Outboard bearing support for the arbor of a large gear hob.

- Datum: the arbor's axis. The machine's flat iron mounting face lies 305 mm behind it, with a groove 50 wide and 10 deep, parallel to the axis and directly behind it.
- Arbor journal: 70 mm, in a greased bronze bush, 90 outside and seated over 120. Hob and nut end 42 mm before that seat.
- Hob: 400 mm diameter, 600 long, cutting up to 54 mm deep. The gear being cut passes in front, 146 mm from the axis at the nearest.
- Above the arm: the hob's motor, its underside 280 mm over the axis. It covers the bush's seat except for the outer 28 mm.
- Load at the bush: up to 17 kN across the axis, mostly up and down.
- It comes off by crane at every hob change and must return in line.
- Cutting oil and chips. Six a year.

Stiffness decides here, since any give shows in the teeth. I cast the support in GJL-300 round a foam pattern and mill and bore it.

The arm is 120 long, the bush's length, and tapers from 270 high at the foot to 170 in front. As a beam 255 long and about 220 high it bends 17,000 x 255³ / (3 x 110,000 x 1.06 x 10⁸) = 0.008 mm. Hardly longer than it is high, it also shears by 1.2 x 17,000 x 255 / (44,000 x 120 x 220) = 0.0045 mm, which makes 0.013 mm in all. It ends 90 in front of the axis, which leaves 45 mm of iron round the 90 bore and 56 mm to the passing gear.

The foot is 410 x 180 x 50 with four M24 screws, 340 apart in height, where the load tips it. A tenon, 49.98 wide and 8 high, enters the groove and brings the bore back into line after each hob change. At about 85 kg it needs a lifting point. An M16 thread in the foot's upper edge would lie about 120 mm behind the centre of gravity: the support would tip nose down by some 25° as it leaves the arbor, and wouldn't go back on in line. So the thread is in the arm's upper side, 160 mm behind the axis and within 3 mm of the centre of gravity. The arm slopes there, so a cast pad, milled level and 40 wide, seats the eye bolt. The motor covers this place by 32 mm. With the screws out, the support is therefore first drawn 60 mm outward, still carried by arbor and groove, and the crane's sling then rises 28 mm outside the motor. A G1/8 port in front feeds grease to the bush.

CAD program (build123d, mm):

```python
"""Arbor support. The arbor's axis runs along y at x = 520, z = 0; x points to the front, z up, and the hob lies toward +y."""

import math
from build123d import *

def both(half):
    return (-half, half)


def middle(span):
    return (span[0] + span[1]) / 2


CUT = Mode.SUBTRACT
EAST = (1, 0, 0)
NORTH = (0, 1, 0)
UP = (0, 0, 1)
PITCH = {4: 0.7, 5: 0.8, 6: 1, 8: 1.25, 10: 1.5, 12: 1.75, 16: 2, 20: 2.5, 24: 3, 30: 3.5}
CLEAR = {4: 4.5, 5: 5.5, 6: 6.6, 8: 9, 10: 11, 12: 13.5, 16: 17.5, 20: 22, 24: 26, 30: 33}  # ISO 273
CAP_HEAD = {4: (7, 3), 5: (8.5, 4), 6: (10, 5), 8: (13, 6), 10: (16, 8), 12: (18, 10), 16: (24, 14), 20: (30, 17), 24: (36, 19), 30: (45, 22)}  # ISO 4762: head, key
PIPE = {"G1/8": (9.73, 0.907), "G1/4": (13.16, 1.337), "G1/2": (20.96, 1.814), "G1": (33.25, 2.309), "7/8-14": (22.225, 1.814)}  # ISO 228 and 11926: diameter, pitch
TIGHT = 0.02
PORT_DEEP = {"G1/8": 12, "G1/2": 18, "G1": 24, "7/8-14": 20}
SHIFT_FACE = 215
HOB_XZ = (520, 0)
SUPPORT_Y, SUPPORT_Z, SUPPORT_FOOT, SUPPORT_BUSH, TENON = (-480, -360), 205, 50, (70, 90), (50, 8)  # the tenon lines the support up with the spindle


def facing(at, way, x_way=None):
    """A place whose z axis points the given way: for a screw, out of the face that its head bears on."""
    return Location(Plane(at, x_dir=x_way or (NORTH if way[0] else EAST), z_dir=way))


def raised(places, by):
    return [place * Pos(0, 0, by) for place in places]


def outline(corners):
    """A face through the corners (u, v), or (u, v, radius) where they are rounded."""
    points, ends = [Vector(*corner[:2]) for corner in corners], []
    for k, corner in enumerate(corners):
        here, radius = points[k], corner[2] if len(corner) > 2 else 0
        back, ahead = (points[k - 1] - here).normalized(), (points[(k + 1) % len(points)] - here).normalized()
        half = math.radians(back.get_angle(ahead)) / 2
        reach = radius / math.tan(half)
        ends.append((here + back * reach, here + (back + ahead).normalized() * (radius / math.sin(half) - radius) if radius else None, here + ahead * reach))
    edges = []
    for k, (start, middle, end) in enumerate(ends):
        if (start - ends[k - 1][2]).length > 1e-6:
            edges.append(Edge.make_line(ends[k - 1][2], start))
        if middle is not None:
            edges.append(Edge.make_three_point_arc(start, middle, end))
    return Face(Wire(edges))


def oblong(us, vs, radius=0):
    return [(us[0], vs[0], radius), (us[1], vs[0], radius), (us[1], vs[1], radius), (us[0], vs[1], radius)]


def prism(axis, section, span, mode=Mode.ADD):
    """Extrudes a section along "x" (drawn in y, z), "y" (x, z) or "z" (x, y) over the span."""
    low, high = sorted(span)
    plane, way = {"x": (Plane.YZ.offset(low), EAST), "y": (Plane.XZ.offset(-low), NORTH), "z": (Plane.XY.offset(low), UP)}[axis]
    add(Solid.extrude(plane * (outline(section) if isinstance(section, list) else section), Vector(way) * (high - low)), mode=mode)


def block(xs, ys, zs, mode=Mode.ADD):
    with Locations((sum(xs) / 2, sum(ys) / 2, sum(zs) / 2)):
        Box(abs(xs[1] - xs[0]), abs(ys[1] - ys[0]), abs(zs[1] - zs[0]), mode=mode)


def rod(places, d, span, mode=Mode.ADD):
    """A cylinder over the span of each place's z axis."""
    with Locations(*raised(places if isinstance(places, list) else [places], sum(span) / 2)):
        Cylinder(d / 2, abs(span[1] - span[0]), mode=mode)


def bore(places, d, span):
    rod(places, d, span, CUT)


def clear_holes(screws, d, grip, sunk=0):
    """Clearance holes under screws, with counterbores if the heads are sunk."""
    bore(screws, CLEAR[d], (0, -grip))
    if sunk:
        bore(screws, CAP_HEAD[d][0] + (2 if d < 20 else 4), (0, sunk))


def tapped_holes(screws, d, length):
    """Threads for screws of that length, cut two pitches past their tips."""
    bore(screws, d, (0, -length - 2 * PITCH[d]))


def oil_ports(places, size, passage, length):
    """Pipe threads, each with a drilled passage under it."""
    bore(places, PIPE[size][0], (0, -PORT_DEEP[size]))
    bore(places, passage, (0, -length))


def shaft_line(point, y=0):
    return facing((point[0], y, point[1]), NORTH)


SUPPORT_BOLTS = [facing((SHIFT_FACE + SUPPORT_FOOT, middle(SUPPORT_Y) + y, z), EAST) for y in both(55) for z in both(170)]
SUPPORT_EYE = facing((HOB_XZ[0] - 160, middle(SUPPORT_Y), 127), UP)  # over the centre of gravity
BUSH_NIPPLE = facing((HOB_XZ[0] + 90, middle(SUPPORT_Y), 0), EAST)

top = SHIFT_FACE + SUPPORT_FOOT
with BuildPart() as support:
    prism("x", oblong((SUPPORT_Y[0] - 30, SUPPORT_Y[1] + 30), both(SUPPORT_Z), 15), (SHIFT_FACE, top))
    block((SHIFT_FACE - TENON[1], top), (SUPPORT_Y[0] - 30, SUPPORT_Y[1] + 30), both((TENON[0] - TIGHT) / 2))
    prism("y", [(top, -135), (HOB_XZ[0] + 90, -85, 80), (HOB_XZ[0] + 90, 85, 80), (top, 135)], SUPPORT_Y)
    rod(SUPPORT_EYE, 40, (-10, 0))  # a level seat on the sloping arm
    bore(shaft_line(HOB_XZ), SUPPORT_BUSH[1], SUPPORT_Y)
    clear_holes(SUPPORT_BOLTS, 24, SUPPORT_FOOT)
    tapped_holes([SUPPORT_EYE], 16, 27)  # for an eye bolt
    oil_ports([BUSH_NIPPLE], "G1/8", 8.5, 50)

result = support.part
```
